The armature of a cordless grinder cools itself: its fan must draw air forward over the winding and throw it outward. It runs at up to 30,000 rpm, and we need 100,000 a year.

Everything is measured from the front face of a steel bush on the shaft, which the fan is built round. The bush is 11 mm across, knurled, 9.2 mm long, with a groove 10 mm across from 4.2 to 5.7 mm. Its front face stops the pinion and must stand clear of the fan. Its rear face meets a shoulder on the shaft and must stay bare too.

The winding begins at 14 mm. The chamber round the fan has a 65 mm bore and ends at 12 mm. The whole rotor is over its mass target, so every gram counts. Expect warm air with grinding dust.

Mass settles the material: the fan holds about 8.3 cm³, or 11 g in PA6-GF30 against 22 g in aluminium. It is injection moulded round the bush, whose knurl and groove hold it, and parted at the rim.

At 58.6 mm across, the rim moves at 92 m/s at 30,000 rpm. A free ring would bear 1,360 × 92² = 11.5 MPa; the blades add 1.3 times the disc's mass at the rim, so about 26 MPa, well within the material.

Thirty-six radial blades stand 7.7 mm high on the back of a 1.3 mm disc. Their weight lies behind the disc and tends to cone it, so every third blade runs in to the hub as a brace. All 36 could not: at the hub their pitch would be 1.3 mm and they are still 1.0 mm thick where they rise from the dish, which leaves 0.3 mm between them, too little for air or for the mould's steel.

The disc's middle is a 5 mm deep dish, tied to the hub by eight 1 mm ribs. Walls have 1° of draft, the blades' flanks 2°. The face lies 0.2 mm behind the bush's.

The model, in FreeCAD:

```python
"""Fan. Dished disc with a ribbed hub in front and radial blades behind.

z runs rearward from the fan's front face, which lies 0.2 mm behind the bush's: the brief's heights are 0.2 mm greater.
"""

import FreeCAD as App
import Part
from FreeCAD import Vector
from math import cos, radians, sin, tan

DRAFT = 1
FAN_D = 58.6
FAN_H = 9
FAN_WALL = 1.3
FAN_BLEND = 0.4
DISH_D, DISH_R, DISH_SLOPE = 34, 7, 60
HUB_D, RECESS_D, RECESS_DEPTH, RIBS, RIB_W = 18, 12.6, 0.6, 8, 1
BLADES, BLADE_ROOT, BLADE_TIP = 36, 1.4, 0.8
DISH_DEPTH, HUB_TAIL_D, BLADE_INNER_D = 5, 15, 40
LONG_BLADES = BLADES // 3  # they run in to the hub and keep the disc flat at speed
BUSH_D = 11
BUSH_GROOVE_Z, BUSH_GROOVE_W, BUSH_GROOVE_D = 4, 1.5, 10
LEAN = tan(radians(DRAFT))
Z_AXIS = Vector(0, 0, 1)


def dish(depth):
    """Line in (r, z) that lies so deep under the dished face: arc start, middle and end, then line end."""
    radius = DISH_R - depth
    start, middle, knee = (
        Vector(DISH_D / 2 - radius * sin(radians(a)), 0, DISH_R - radius * cos(radians(a)))
        for a in (0, DISH_SLOPE / 2, DISH_SLOPE)
    )
    top = DISH_DEPTH + depth
    return start, middle, knee, Vector(knee.x - (top - knee.z) / tan(radians(DISH_SLOPE)), 0, top)


def revolved(parts):
    return Part.Face(Part.Wire(parts)).revolve(Vector(), Z_AXIS, 360)


def hollow():
    """Space of the dish, down to the middle of its wall."""
    start, middle, knee, end = dish(FAN_WALL / 2)
    return revolved([
        Part.Arc(start, middle, knee).toShape(),
        Part.makePolygon([
            knee,
            end,
            Vector(HUB_TAIL_D / 2, 0, end.z),
            Vector(HUB_TAIL_D / 2, 0, 0),
            Vector(DISH_D / 2, 0, 0),
            start,
        ]),
    ])


def fan_rib():
    front, back = RIB_W / 2, RIB_W / 2 + FAN_H * LEAN
    points = [(-front, 0), (front, 0), (back, FAN_H), (-back, FAN_H), (-front, 0)]
    section = Part.Face(Part.makePolygon([Vector(0, y, z) for y, z in points]))
    return section.extrude(Vector(DISH_D, 0, 0)).common(hollow())


def fan_blade():
    """Blade from within the hub's wall to beyond the rim."""
    inner = HUB_TAIL_D / 2 - FAN_WALL / 2
    outer = FAN_D / 2 + 2 * FAN_WALL
    foot = BLADE_ROOT / 2 + 1.5 * FAN_BLEND
    points = [
        (-foot, FAN_WALL / 2), (foot, FAN_WALL / 2), (foot, FAN_WALL), (BLADE_ROOT / 2, FAN_WALL),
        (BLADE_TIP / 2, FAN_H), (-BLADE_TIP / 2, FAN_H), (-BLADE_ROOT / 2, FAN_WALL), (-foot, FAN_WALL),
        (-foot, FAN_WALL / 2),
    ]
    section = Part.Face(Part.makePolygon([Vector(inner, y, z) for y, z in points]))
    blade = section.extrude(Vector(outer - inner, 0, 0))
    roots = [e for e in blade.Edges if abs(abs(e.CenterOfMass.y) - BLADE_ROOT / 2) < 1e-4]
    return blade.makeFillet(FAN_BLEND, roots)


def short_blade_space():
    """Ring that bounds the short blades' inner ends, its seam turned away from the x axis."""
    inner = BLADE_INNER_D / 2
    core = Part.makeCone(inner, inner + FAN_H * LEAN, FAN_H)
    ring = Part.makeCylinder(FAN_D, FAN_H).cut(core)
    rim = [
        e for e in ring.Edges
        if isinstance(e.Curve, Part.Circle) and e.Curve.Radius < FAN_D / 2 and e.Curve.Center.z > FAN_H / 2
    ]
    return ring.makeFillet(FAN_BLEND, rim).rotated(Vector(), Z_AXIS, 180)


face, back, rib, blade = dish(0), dish(FAN_WALL), fan_rib(), fan_blade()
short, long = blade.common(short_blade_space()), blade.cut(hollow())

# disc and hub, with a rim to be trimmed; the ridge in the bore keys the bush lengthwise
rim_r = FAN_D / 2 + FAN_WALL
groove_end = BUSH_GROOVE_Z + BUSH_GROOVE_W
disc = revolved([
    Part.Arc(face[0], face[1], face[2]).toShape(),
    Part.makePolygon([
        face[2],
        face[3],
        Vector(HUB_D / 2 + DISH_DEPTH * LEAN, 0, DISH_DEPTH),
        Vector(HUB_D / 2, 0, 0),
        Vector(RECESS_D / 2, 0, 0),
        Vector(RECESS_D / 2, 0, RECESS_DEPTH),
        Vector(BUSH_D / 2, 0, RECESS_DEPTH),
        Vector(BUSH_D / 2, 0, BUSH_GROOVE_Z),
        Vector(BUSH_GROOVE_D / 2, 0, BUSH_GROOVE_Z),
        Vector(BUSH_GROOVE_D / 2, 0, groove_end),
        Vector(BUSH_D / 2, 0, groove_end),
        Vector(BUSH_D / 2, 0, FAN_H),
        Vector(HUB_TAIL_D / 2 - FAN_H * LEAN, 0, FAN_H),
        Vector(HUB_TAIL_D / 2, 0, DISH_DEPTH + FAN_WALL),
        back[3],
        back[2],
    ]),
    Part.Arc(back[2], back[1], back[0]).toShape(),
    Part.makePolygon([back[0], Vector(rim_r, 0, FAN_WALL), Vector(rim_r, 0, 0), face[0]]),
])
# the seam goes where a rib and a long blade cover it
disc = disc.rotated(Vector(), Z_AXIS, 360 / RIBS)

# each long blade has a short one on either side
blades = [
    (long if k % (BLADES // LONG_BLADES) == 1 else short).rotated(Vector(), Z_AXIS, (k + 0.5) * 360 / BLADES)
    for k in range(BLADES)
]
ribs = [rib.rotated(Vector(), Z_AXIS, k * 360 / RIBS) for k in range(RIBS)]
fan = disc.fuse(blades).fuse(ribs)

# trim rim and blades together to the drafted, blended outside
outside = Part.makeCone(FAN_D / 2, FAN_D / 2 - FAN_H * LEAN, FAN_H)
outside = outside.makeFillet(FAN_BLEND, [e for e in outside.Edges if isinstance(e.Curve, Part.Circle)])

result = fan.common(outside).removeSplitter()
Part.show(result)
```
